Contractors lift the spray tanks out of this drone several times a day, in wet gloves and without tools. One screw, worked from below, holds the nose of each tank. That makes 240 screws a year.

Datum: underside of the lower plate, with up positive. The screw passes a 6.6 mm hole through plate, post and plate, 44 mm in all. Directly above sits a blind M6 insert of stainless steel 303 in the tank, with 12.7 mm of thread; do not bottom in it. Space below the datum is free down to the ground, 406 mm.

The tank weighs about 9 kg full and is held by two more screws; hand tightening puts roughly 800 N on this one. The plate is laminate, so spread the clamp. Pesticide and mud reach the head.

Wet gloves and pesticide lead to one solid piece in stainless steel, with nothing to come loose or rust. It is turned from 25 mm bar in 303, which cuts freely, and its grip is then milled flat. The insert is 303 too, and the two can gall when they are turned every day, so the thread must be kept coated with anti-seize paste.

The shank is 55 mm long: 44 mm to pass the stack and 11 mm in the insert, which leaves 1.7 mm before it would bottom. M6 carries 800 N at about 40 MPa, so the size follows the insert and not the load. The tip is chamfered to find the thread blind.

A collar of 18 mm, 2 mm thick, bears on the laminate around the 6.6 mm hole over some 220 mm², less than 4 MPa at 800 N. Below it the grip is a flat blade 25 mm wide, 6 mm thick and 18 mm long, with its edges rounded for the glove. A smooth round grip of 11 mm would be too slim for wet gloves: a pinch of 70 N at a friction of 0.3 gives 0.3 × 70 × 11 = 230 N·mm, while 800 N in an M6 thread takes about 0.2 × 800 × 6 = 960 N·mm. On the blade, thumb and finger, pushing 20 mm apart, need 48 N each and no friction.

The model, in CadQuery:

```python
"""Tank screw."""

import cadquery as cq

TANK_SCREW = (18, 2, 25, 18, 55)  # collar and its height, grip and its height, shank
GRIP_T, GRIP_ROUND = 6, 2  # the grip is milled to a flat blade, for wet gloves


def tank_screw_outside():
    collar, collar_h, grip, grip_h, shank = TANK_SCREW
    return [(grip - 2, -collar_h - grip_h), (grip, 1 - collar_h - grip_h), (grip, -collar_h), (collar, -collar_h), (collar, 0), (6, 0), (6, shank - 0.8), (4.4, shank)]


def lathe(section):
    """Revolves a half section of (diameter, height) about z."""
    return (
        cq.Workplane("XZ")
        .polyline([(d / 2, h) for d, h in section])
        .close()
        .revolve(360, (0, 0, 0), (0, 1, 0))
    )


section = tank_screw_outside()
part = lathe([(0, section[0][1]), *section, (0, section[-1][1])])

_, collar_h, grip, grip_h, _ = TANK_SCREW
blade = (
    cq.Workplane("XY", origin=(0, 0, -collar_h))
    .rect(grip + 1, GRIP_T)
    .extrude(-2 * grip_h)
    .edges("|Z")
    .fillet(GRIP_ROUND)
)
milled = (  # what the mill takes off
    cq.Workplane("XY", origin=(0, 0, -collar_h))
    .circle(grip)
    .extrude(-2 * grip_h)
    .cut(blade)
)

result = part.cut(milled)
```
